We need 1,600 a year of the wall that closes each long side of an electronics case, 216 wide and 88 high. It should fit left or right. Measure from the case's front face (y), its mid-height (v) and its centreline (x).

The wall runs from y = 9 to 503.5, between two end sheets that screw on with M4 at x = 102.5, v = ±36. A 12 mm cold plate, 208 wide, hangs between the walls at v = 0 on M4 screws at y = 120, 220, 320 and 420. The fan partition takes M3 screws at y = 82.5, v = ±20.

Covers, 213 wide and 1.5 thick, rest at v = ±40 and take M3 screws at x = 103, y = 91.25, 256.25 and 421.25. A rack ear takes M3 at y = 32 and 50, v = ±36.

Cases stand side by side, so nothing may project outside. The two walls share 12 kg.

Threads are wanted along the edges and in the ends, with a thin wall between. Bent sheet would need a nut at every screw. An extrusion carries the metal where the threads are, and at 1,600 a year its simple die is shared widely.

The web is 4 mm. An M4 countersink takes 2.3 of that and leaves 1.7 under the cone, so the screws lie flush outside. Rails 10 x 8 along both edges hold the cover threads, the end threads and the ear's holes. Lips 1.2 thick stand 3 mm above the rails and hide the covers' edges, with 0.3 play a side.

The profile and all its holes mirror about mid-height. Turned over about the case's long axis, the same piece fits the other side, and the ear can go on either. Blind M3 holes are drilled 6.4 deep, so they stay inside the 8 mm rail.

The part in CadQuery (millimetres):

```python
"""Side wall. One extrusion serves both sides: it is drawn on the right, about the case's long axis."""

import cadquery as cq

WIDTH, HEIGHT, DEPTH = 216, 88, 505
SIDE, MID = WIDTH / 2, HEIGHT / 2
SHEET = 1.5
CLEAR = {2.5: 2.9, 3: 3.4, 4: 4.5, 5: 5.5}
PANEL_T = 7.5
CORNERS = [(x, v) for x in (-102.5, 102.5) for v in (-36, 36)]
WALL_FROM, WALL_TO = PANEL_T + SHEET, DEPTH - SHEET
CENTRE = (WALL_FROM + WALL_TO) / 2
STEP = 2.5
EDGE_X, EDGE_YS = 103, (-165, 0, 165)
LEDGE = MID - STEP - SHEET
WEB, RAIL, RAIL_R, LIP = 4, (10, 8), 1, (1.2, 3)
EAR_Y = 7
EAR_SCREWS = [(y, v) for y in (25, 43) for v in (-36, 36)]
COUNTERSINK = {3: 6.8, 4: 9.1}
PARTITION_Y = 74
PARTITION_SCREWS = [(8.5, -20), (8.5, 20)]
PLATE_SIDE = SIDE - WEB
PLATE_SCREW_YS = (120, 220, 320, 420)
TAPPED = {3: (5.5, 6.4), 4: (10, 12.5)}  # blind holes: depth of thread and of drill
PITCH = {3: 0.5, 4: 0.7}


def around(centre, points):
    return [(centre[0] + x, centre[1] + y) for x, y in points]


def tapped(body, size, mouths, inward):
    """Blind threads, with the tap drill's hole beyond them."""
    for mouth in mouths:
        plane = cq.Plane(origin=mouth, normal=inward)
        for d, depth in zip((size, size - PITCH[size]), TAPPED[size]):
            body = body.cut(cq.Workplane(plane).circle(d / 2).extrude(depth))
    return body


PROFILE = [(SIDE, LEDGE + LIP[1]), (SIDE - LIP[0], LEDGE + LIP[1]), (SIDE - LIP[0], LEDGE), (SIDE - RAIL[0], LEDGE),
           (SIDE - RAIL[0], LEDGE - RAIL[1]), (PLATE_SIDE, LEDGE - RAIL[1])]
PROFILE += [(x, -z) for x, z in PROFILE[::-1]]
WALL_COUNTERSINKS = {4: [(y, 0) for y in PLATE_SCREW_YS], 3: around((PARTITION_Y, 0), PARTITION_SCREWS)}
WALL_TAPS = [(3, [(EDGE_X, CENTRE + y, s * LEDGE) for y in EDGE_YS], (0, 0, -s)) for s in (-1, 1)] + \
            [(4, [(x, y, v) for x, v in CORNERS if x > 0], (0, s, 0)) for y, s in ((WALL_FROM, 1), (WALL_TO, -1))]

wall = (
    cq.Workplane("XZ", origin=(0, WALL_FROM, 0))
    .polyline(PROFILE)
    .close()
    .extrude(-(WALL_TO - WALL_FROM))
    .edges("|Y")
    .edges(cq.selectors.BoxSelector((PLATE_SIDE - 0.1, WALL_FROM, -LEDGE), (PLATE_SIDE + 0.1, WALL_TO, LEDGE)))
    .fillet(RAIL_R)
)
for size, mouths, inward in WALL_TAPS:
    wall = tapped(wall, size, mouths, inward)

wall = wall.copyWorkplane(cq.Workplane("YZ", origin=(SIDE, 0, 0)))
for size, at in WALL_COUNTERSINKS.items():
    wall = wall.pushPoints(at).cskHole(CLEAR[size], COUNTERSINK[size], 90, depth=WEB)
wall = wall.pushPoints(around((EAR_Y, 0), EAR_SCREWS)).hole(3, RAIL[0])

result = wall
```
